The left wheel of a floor robot hangs on a swinging arm, and this part is that arm as well as the outer half of its gearbox.

Points are (forward, up) from the wheel's axle; depths run outward from the robot's mid-plane.
- Axle (0, 0): flanged bush, 10 mm outside, flange 14 × 2, its flange seated at depth 115.7. Wheel load 17 N, torque up to 0.8 N m.
- 2 mm gear pins at (19.95, 0) and (36.77, −6.41). Their gears, of radius 14.8 and 12.4, reach depths 103.9 and 107.3.
- Motor at (46.5, 5), outboard, face at depth 109.5: boss 6.4, two M3 holes 17 apart, on a line square to that from the motor to the second pin.
- Gearbox cover joins at depth 100.5, with three 2.2 mm thread-forming screws at (−21.4, 0), (16.9, −22.7) and (62.8, 0). The wheel's gear, of radius 16.2, turns in the cover; its 9.4 mm hub reaches depth 107.5.
- Pivot: 4 mm pin at (66, −13), between cheeks at depths 91.4 and 131.2.
- Spring: 16 N backward at (70.5, 24), depth 103.5.
- Drop switch, depth 98.8: worked by a point of the arm that stands at (71, 31.3) with the wheel up, and at (52.6, 29.5) when the arm has swung down by its full 24°. There the arm's tip strikes a stop on the wheel's housing, at depths 106.9 to 109.7.

200,000 a year.

Bush, pins, motor and pivot must keep their distances under load, so one moulding holds them all. I choose nylon with 30 % glass for stiffness and creep.

The gearbox is a tray, 9 mm deep with 1.8 mm walls, drawn tight round the gears. A 15 mm boss gives the bush 8 mm of seat. The pin holes are 1.98 mm, to grip a knurled 2 mm pin.

The pivot is a tube 39 mm long, nearly the full width between the cheeks, which keeps the wheel upright. From it a 2.5 mm web rises to a horn with two pegs, one notched for the spring's loop and one for the switch. Just above the tube the spring bends a section of about 9 × 2.5 mm: 16 × 33 / 34 = 16 MPa, without counting the 3 mm rib on the outer face.

Three bosses take the cover's screws. The case is injection moulded across its depth, with one slide.

CAD program (CadQuery, mm):

```python
"""Left gear case.

Sketches are (forward, up) with the floor at 0, so the axle is at (0, 33); levels are depths.
It is drawn as the right-hand case and mirrored at the end, which puts each depth at minus z.
"""

import math
import cadquery as cq

DRAFT = 0.6  # on every face along a pull
CASE_WALL = 1.8  # gear cases
PILOT = 1.75
BOSS = 4.8
GEAR_PIN_SEAT = 1.98
CORNER_R = 1  # inside corners between walls
AXLE = (0, 33)
ARM_PIVOT = (66, 20)
WHEEL_MOTOR = (46.5, 38)
ARM_BORE = 4.1  # drilled, for a 4 mm pin
WHEEL_STAGES = ((0.5, 12, 48), (0.6, 12, 48), (0.7, 12, 45))  # module and teeth, 60:1
STAGE_X = ((104.3, 107.3), (100.4, 103.9), (94.9, 99.9))  # the faces of each stage's wheel
CASE_X = 109.5
SPLIT_X = 100.5
CASE_SCREWS = ((-21.4, 33), (16.9, 10.3), (62.8, 33))
BUSH_X = (107.7, 117.7)
BUSH_SEAT, BUSH_SHOULDER = 9.9, BUSH_X[1] - 2  # drilled, for an ISO 2795 flanged bush
HORN_TIP = (71, 64.3)
HORN_PEG = (70.5, 57)
SPRING_X = 103.5
HOUSING = (91.4, 131.2, -35, 75.5)
LIFT_SWITCH = (98.8, 44.7)
HOOK_NOTCH = (1.4, 0.8)


def slope(rise, angle=DRAFT):
    return rise * math.tan(math.radians(angle))


def polar(r, angle, about=(0, 0)):
    return about[0] + r * math.cos(math.radians(angle)), about[1] + r * math.sin(math.radians(angle))


def bearing_of(a, b):
    return math.degrees(math.atan2(b[1] - a[1], b[0] - a[0]))


def centres(stage):
    module, small, large = stage
    return module * (small + large) / 2


def corner(a, from_a, b, from_b):
    """The point at these distances from a and b, to the right of the line from a to b."""
    span = math.dist(a, b)
    return polar(from_a, bearing_of(a, b) - math.degrees(math.acos((from_a**2 + span**2 - from_b**2) / (2 * from_a * span))), a)


SECOND_AXIS = polar(centres(WHEEL_STAGES[2]), 0, AXLE)
FIRST_AXIS = corner(SECOND_AXIS, centres(WHEEL_STAGES[1]), WHEEL_MOTOR, centres(WHEEL_STAGES[0]))
WHEEL_MOTOR_TURN = bearing_of(WHEEL_MOTOR, FIRST_AXIS) + 90
WHEEL_MOTOR_SCREWS = [polar(r, WHEEL_MOTOR_TURN, WHEEL_MOTOR) for r in (8.5, -8.5)]


def hull(z0, z1, *circles, angle=DRAFT):
    """A drafted band from z0 to z1, drawn tight round circles (centre, radius), listed anticlockwise."""
    ahead = [*circles[1:], circles[0]]
    ways = [bearing_of(a, b) - math.degrees(math.acos((ra - rb) / math.dist(a, b))) for (a, ra), (b, rb) in zip(circles, ahead)]
    outline = cq.Workplane("XY", origin=(0, 0, z0)).moveTo(*polar(circles[0][1], ways[0], circles[0][0]))
    for (b, rb), way, next_way in zip(ahead, ways, [*ways[1:], ways[0]]):
        turn = (next_way - way) % 360
        outline = outline.lineTo(*polar(rb, way, b)).threePointArc(polar(rb, way + turn / 2, b), polar(rb, next_way, b))
    return outline.close().extrude(z1 - z0, taper=angle)


def pegs(d, z0, z1, places, angle=DRAFT):
    """Round pegs, full size at level z0 and drawn in by the angle on their way to z1."""
    height = abs(z1 - z0)
    peg = cq.Solid.makeCone(d / 2, d / 2 - slope(height, angle), height, cq.Vector(0, 0, z0), cq.Vector(0, 0, z1 - z0))
    return cq.Workplane("XY").pushPoints(places).eachpoint(lambda at: peg.moved(at))


def rooted_peg(d, z0, z1, at, r):
    """A peg with a fillet round its foot, on a thin sole that lies in the wall that it stands on."""
    return (
        cq.Workplane("XY", origin=(*at, z0))
        .circle(d / 2 + r + 0.05)
        .extrude(math.copysign(0.2, z0 - z1))
        .union(pegs(d, z0, z1, [at]))
        .edges(cq.selectors.RadiusNthSelector(-2))
        .fillet(r)
    )


def holes(d, z0, z1, places):
    return cq.Workplane("XY", origin=(0, 0, z0)).pushPoints(places).circle(d / 2).extrude(z1 - z0)


def lead_in(d, z, way, places, size=0.4):
    """Chamfers for the mouths of holes at level z; way: +1 if they run on upward."""
    return pegs(d + 2 * size, z, z + way * size, places, 45)


def gear_room(z0, z1, by=0, angle=DRAFT):
    return hull(z0, z1, (AXLE, 17.2 + by), (FIRST_AXIS, 13.3 + by), (WHEEL_MOTOR, 12.6 + by), angle=angle)


def horn_notch():
    w, deep = HOOK_NOTCH
    return cq.Workplane("XY", origin=(HORN_PEG[0] + 2.1 - deep, HORN_PEG[1], SPRING_X)).box(1.9 + deep, 4.6, w, centered=(False, True, True))


def make_right_gear_case():
    floor, cheek = CASE_X - CASE_WALL, CASE_X - 2.5
    case = gear_room(CASE_X, SPLIT_X, CASE_WALL)

    # web to the pivot, and the horn
    web = hull(CASE_X, cheek, (WHEEL_MOTOR, 13), (ARM_PIVOT, 4.6))
    horn = hull(CASE_X, cheek, (ARM_PIVOT, 4.6), (HORN_PEG, 3.8), (HORN_TIP, 2.2), (HORN_PEG, 3.8))
    case = case.union(web.union(horn))

    room = gear_room(floor, SPLIT_X, angle=-DRAFT).faces(">Z").edges().fillet(CASE_WALL / 2)
    case = case.cut(room)

    # bosses, cored for thread-forming screws
    for at, axis in zip(CASE_SCREWS, (AXLE, SECOND_AXIS, WHEEL_MOTOR)):
        case = case.union(hull(CASE_X, SPLIT_X, (at, 1.4), (polar(2.2, bearing_of(at, axis), at), 1.4)))
    case = (
        case.union(pegs(BOSS + 2 * slope(CASE_X - SPLIT_X), CASE_X, SPLIT_X, CASE_SCREWS))
        .cut(pegs(PILOT + slope(6), SPLIT_X, SPLIT_X + 7.5, CASE_SCREWS))
        .cut(lead_in(PILOT, SPLIT_X, 1, CASE_SCREWS, size=0.3))
    )

    # pivot tube, and the horn's pegs for spring and lift switch
    rib_end = polar(30, bearing_of(ARM_PIVOT, HORN_PEG), ARM_PIVOT)
    case = (
        case.union(hull(CASE_X, CASE_X + 3, (ARM_PIVOT, 3.8), (rib_end, 2.4)))
        .union(pegs(8, CASE_X, HOUSING[1] - 0.4, [ARM_PIVOT]))
        .union(rooted_peg(8, cheek, HOUSING[0] + 0.4, ARM_PIVOT, 0.5))
        .cut(holes(ARM_BORE, *HOUSING[:2], [ARM_PIVOT]))
        .union(pegs(4.2, cheek, SPRING_X - 3, [HORN_PEG]))
        .cut(horn_notch())
        .union(pegs(3.6, cheek, LIFT_SWITCH[0], [HORN_TIP]))
    )

    # seats for the bush, the gear pins and the motor
    return (
        case.union(rooted_peg(15, CASE_X, BUSH_SHOULDER, AXLE, CORNER_R))
        .cut(holes(BUSH_SEAT, floor, BUSH_SHOULDER, [AXLE]))
        .cut(lead_in(BUSH_SEAT, BUSH_SHOULDER, -1, [AXLE]))
        .union(pegs(4.4, CASE_X, CASE_X + 0.8, [FIRST_AXIS, SECOND_AXIS]))
        .union(pegs(5, floor, STAGE_X[0][1] + 0.1, [FIRST_AXIS]))
        .union(rooted_peg(5, floor, STAGE_X[1][1] + 0.1, SECOND_AXIS, CORNER_R))
        .cut(holes(GEAR_PIN_SEAT, SPLIT_X, CASE_X + 0.8, [FIRST_AXIS, SECOND_AXIS]))
        .cut(holes(6.5, floor, CASE_X, [WHEEL_MOTOR]))
        .cut(holes(3.2, floor, CASE_X, WHEEL_MOTOR_SCREWS))
    )


result = make_right_gear_case().mirror("XY")
```
